A 4 mm cable runs from the thigh to the ankle motors across the inner side of a robot's left knee, which bends from 0 to 123°; this cover protects it from knocks and guides it so that its length barely changes. It screws to the flat side of the shin's pivot arm, which is round with a 38 mm radius about the knee axis, 62 mm wide below and ends 68 mm below the axis, with M3 threads 44 mm down and 22 mm ahead and behind. The cable arrives from behind the knee and must leave downward 10 mm ahead of the arm's middle, between two screw heads; 200 are made each year.

A cable keeps its length when it crosses the axis it bends about, so the cover is a shallow box over the knee's centre. It follows the arm's outline, 6.6 mm thick, with 4.8 mm of room inside for the 4 mm cable and 1.8 mm of wall over it.

The rear wall is left out from 52 mm below the axis upward, so the cable can swing freely as the thigh turns against the shin. At the bottom a channel 3.5 mm wide and 12 mm long guides it 10 mm ahead of the middle. It also grips it, so that movement stays in the loop above. A channel just as wide as the cable, and 0.8 mm deeper, would squeeze nothing, and the cable could creep through. At 3.5 mm, a print that comes out 0.3 mm wide still pinches the cable by 0.2 mm, and the spare depth lets it bulge.

Two 9 mm bosses carry the M3 screws, whose heads are sunk by 1.8 mm. The open side, thin channel and bosses would need a mould that 200 pieces a year can't repay, so it is printed in PA12, which also bends before it breaks.

CAD program (FreeCAD, mm):

```python
"""Left inner knee cap. The lead to the ankle motors crosses the knee's axis in here, and so keeps its length as the knee bends."""

import math
import FreeCAD as App
import Part
from FreeCAD import Vector

CLEAR = {2: 2.4, 2.5: 2.9, 3: 3.4, 4: 4.5, 5: 5.5, 6: 6.6}
SPOT = {2: 4.5, 2.5: 5.5, 3: 6.2, 4: 8, 5: 10}  # counterbores
WALL = 2.5
ARM_CABLE = 4
KNEE_ARM = (38, 31, 8)
KNEE_END = 68
KNEE_SCREWS = (-20, 0, 20)
INNER_CAP, LEAD_ROOM, LEAD_GRIP = 6.6, 4.8, 12  # the hollow inner knee cap: thickness, depth inside, length of its channel for the ankle lead
LEAD_PINCH = 0.5  # the channel is so much narrower than the lead, to grip it


def belt(wheels):
    """A face wrapped anticlockwise round circles (x, y, radius)."""
    runs = []
    for (x0, y0, r0), (x1, y1, r1) in zip(wheels, wheels[1:] + wheels[:1]):
        a = math.atan2(y1 - y0, x1 - x0) - math.acos((r0 - r1) / math.hypot(x1 - x0, y1 - y0))
        runs.append((a, Vector(x0 + r0 * math.cos(a), y0 + r0 * math.sin(a), 0), Vector(x1 + r1 * math.cos(a), y1 + r1 * math.sin(a), 0)))
    edges = []
    for k, ((x, y, r), (a, start, end)) in enumerate(zip(wheels, runs)):
        before = runs[k - 1]
        turn = (a - before[0]) % math.tau
        middle = Vector(x + r * math.cos(a - turn / 2), y + r * math.sin(a - turn / 2), 0)
        edges.append(Part.Arc(before[2], middle, start).toShape())
        edges.append(Part.LineSegment(start, end).toShape())
    return Part.Face(Part.Wire(edges))


def lobe(radius, half, length, corner=4):
    """An outline like the pivot arm's: round about the knee axis, and square at its lower end, at -y."""
    return belt([(0, 0, radius), (corner - half, corner - length, corner), (half - corner, corner - length, corner)])


def highest(edges):
    top = max(e.CenterOfMass.z for e in edges)
    return [e for e in edges if e.CenterOfMass.z > top - 1e-4]


def drilled(d, depth, place):
    """A cutter along -z from a place, as is the other cutter below."""
    return Part.makeCylinder(d / 2, depth, place, Vector(0, 0, -1))


def counterbored(m, sunk, depth, place):
    return drilled(SPOT[m], sunk, place).fuse(drilled(CLEAR[m], depth, place))


KNEE_CAP_SCREWS = [(-22, -44), (22, -44)]
KNEE_LEAD_X = KNEE_SCREWS[2] / 2


def knee_shape():
    return lobe(*KNEE_ARM[:2], KNEE_END, 8)


k = 1

r, rim, boss_y = KNEE_ARM[0], WALL, KNEE_CAP_SCREWS[0][1]
cap = knee_shape().extrude(Vector(0, 0, INNER_CAP))
cap = cap.makeFillet(1.5, highest(cap.Edges))
cap = cap.cut(lobe(r - rim, KNEE_ARM[1] - rim, KNEE_END - rim, 8 - rim).extrude(Vector(0, 0, LEAD_ROOM)))
cap = cap.cut(Part.makeBox(r, 3 * r, LEAD_ROOM, Vector(-k * (r / 2 + 3) - r / 2, boss_y - 8, 0)))  # open behind, where the lead comes from the thigh

for x, y in KNEE_CAP_SCREWS:
    cap = cap.fuse(Part.makeCylinder(4.5, LEAD_ROOM, Vector(x, y, 0)))

grip = ARM_CABLE + 2 * rim
channel = ARM_CABLE - LEAD_PINCH
cap = cap.fuse(Part.makeBox(grip, LEAD_GRIP, LEAD_ROOM, Vector(k * KNEE_LEAD_X - grip / 2, -KNEE_END, 0))).removeSplitter()
cap = cap.cut(Part.makeBox(channel, LEAD_GRIP, LEAD_ROOM, Vector(k * KNEE_LEAD_X - channel / 2, -KNEE_END, 0)))

for x, y in KNEE_CAP_SCREWS:
    cap = cap.cut(counterbored(3, 1.8, INNER_CAP, Vector(x, y, INNER_CAP)))

result = cap.removeSplitter()
Part.show(result)
```
